Each end of the robot's cabinet needs an outer skin, 300 a year in all.

Take distances from the robot's middle, its centreline and the floor. The end bows at R2280 and reaches 440 mm. On both sides the neighbouring skins end in a flat strip whose outer edge is 421 mm out and 260 mm off the centreline, turned 20° from straight across. On one side that strip is a door, which swings about an upright axis at 415.7 and 262.4 mm, and its edge sweeps a 6 mm radius.

Three flat ribs behind the skin, at heights 380, 725 and 1,070, hold it. It may fill heights 270 to 1,178. Just above it, a depth camera sits 426.5 mm out at height 1,195, tilted 45° down, and must see the floor down to 75° below level. The roof behind is cut back to 412 mm over a width of 224.

A plain skin would spoil the camera's view. Its top edge would cut off everything steeper than about 58° below level. So I press a scoop into the top edge, 22 mm deep and 38 mm high, 208 mm wide at the top and 172 at its foot. The view then reaches about 77°, and the back of the scoop still clears the roof.

A scoop like that suits vacuum forming: its floor and flanks slope, so the skin lifts off the tool. ABS at 2.5 mm is light and takes paint, and three ribs bonded behind it keep the 897 mm height stiff.

The skin is a bow between two narrow flat strips that carry on the line of the doors. It ends 256 mm either side of the centreline. That leaves a seam of about 4.5 mm, and the opening door's edge passes nearly 2 mm clear.

CAD program (build123d, mm):

```python
"""End skin, drawn at the -x end: x and y start from the robot's middle and centreline, and z = 0 is the skin's lower edge, 276.5 above the floor."""

from functools import cache
from build123d import *

HALF_L, HALF_W = 440, 290
BOW_R = 2280                                    # both ends bow outward
CORNER_R, CORNER_TURN, STRAIGHT = 32, 70, 388   # the doors and the back skin wrap round the corners
SEAM = 3
ROW = 300
ROWS = 3
SKIN_H = ROWS * ROW - SEAM
WALL = 2.5
SCOOP_TOP, SCOOP_FOOT, SCOOP_H, SCOOP_DEPTH, SCOOP_BACK, SCOOP_LEAN = 208, 172, 38, 22, 13, 12
KNUCKLE_R = 4.5
HINGE_ALONG = 5.3
SKIN_GAP = 8.5
CORNER = Pos(-STRAIGHT, CORNER_R - HALF_W) * Rot(0, 0, 180 - CORNER_TURN)       # x along the strip beside the seam, y outward
HINGE = CORNER * Pos(HINGE_ALONG, CORNER_R - KNUCKLE_R)


def block(x, y, z, mode=Mode.ADD):
    """A box in the open part, between the pairs of coordinates."""
    with Locations((sum(x) / 2, sum(y) / 2, sum(z) / 2)):
        Box(abs(x[1] - x[0]), abs(y[1] - y[0]), abs(z[1] - z[0]), mode=mode)


def bow(inset):
    """All that lies behind the bowed front end."""
    return Pos(BOW_R - HALF_L, 0) * Face(Wire.make_circle(BOW_R - inset))


def scoop(grow):
    """The hollow under a depth camera, grown by a wall; z = 0 is the skin's top edge."""
    lip, back = -HALF_L, SCOOP_DEPTH - HALF_L
    foot = Vector(lip, SCOOP_FOOT / 2, -SCOOP_H)
    floor = Vector(SCOOP_H - SCOOP_BACK, 0, -SCOOP_DEPTH).normalized()
    flank = Vector(0, (SCOOP_TOP - SCOOP_FOOT) / 2, SCOOP_H).cross(Vector(SCOOP_DEPTH, -SCOOP_LEAN, 0)).normalized()
    with BuildPart() as hollow:
        block((lip - 10, back + grow), (0, SCOOP_TOP), (-2 * SCOOP_H, 30))
        for outward in (floor, flank):
            split(bisect_by=Plane(foot + outward * grow, z_dir=outward), keep=Keep.BOTTOM)
        mirror(about=Plane.XZ)
        fillet([edge for edge in hollow.edges() if edge.center().X > lip - 9 and edge.center().Z < 29], 3 + grow)
    return hollow.part


@cache
def skin_body(inset, back, past=0):
    """An end of the cabinet, solid: a bow between two flat strips that run on into the doors."""
    near, far = [(HINGE * Pos(along, KNUCKLE_R - inset)).position for along in (-10, 80)]
    with BuildPart() as body:
        with BuildSketch(Plane.XY.offset(-past)):
            Polygon((near.X, near.Y), (back, near.Y), (back, -near.Y), (near.X, -near.Y), (far.X, -far.Y), (far.X, far.Y), align=None)
            add(bow(inset), mode=Mode.INTERSECT)
        extrude(amount=SKIN_H + 2 * past)
        add(Pos(0, 0, SKIN_H) * scoop(inset), mode=Mode.SUBTRACT)
    return body.part


edge = (HINGE * Pos(SKIN_GAP, KNUCKLE_R)).position.Y
with BuildPart() as skin:
    add(skin_body(0, -400))
    add(skin_body(WALL, -390, 1), mode=Mode.SUBTRACT)
    block((-HALF_L - 1, 0), (edge, -edge), (-1, SKIN_H + 1), Mode.INTERSECT)

result = skin.part
```
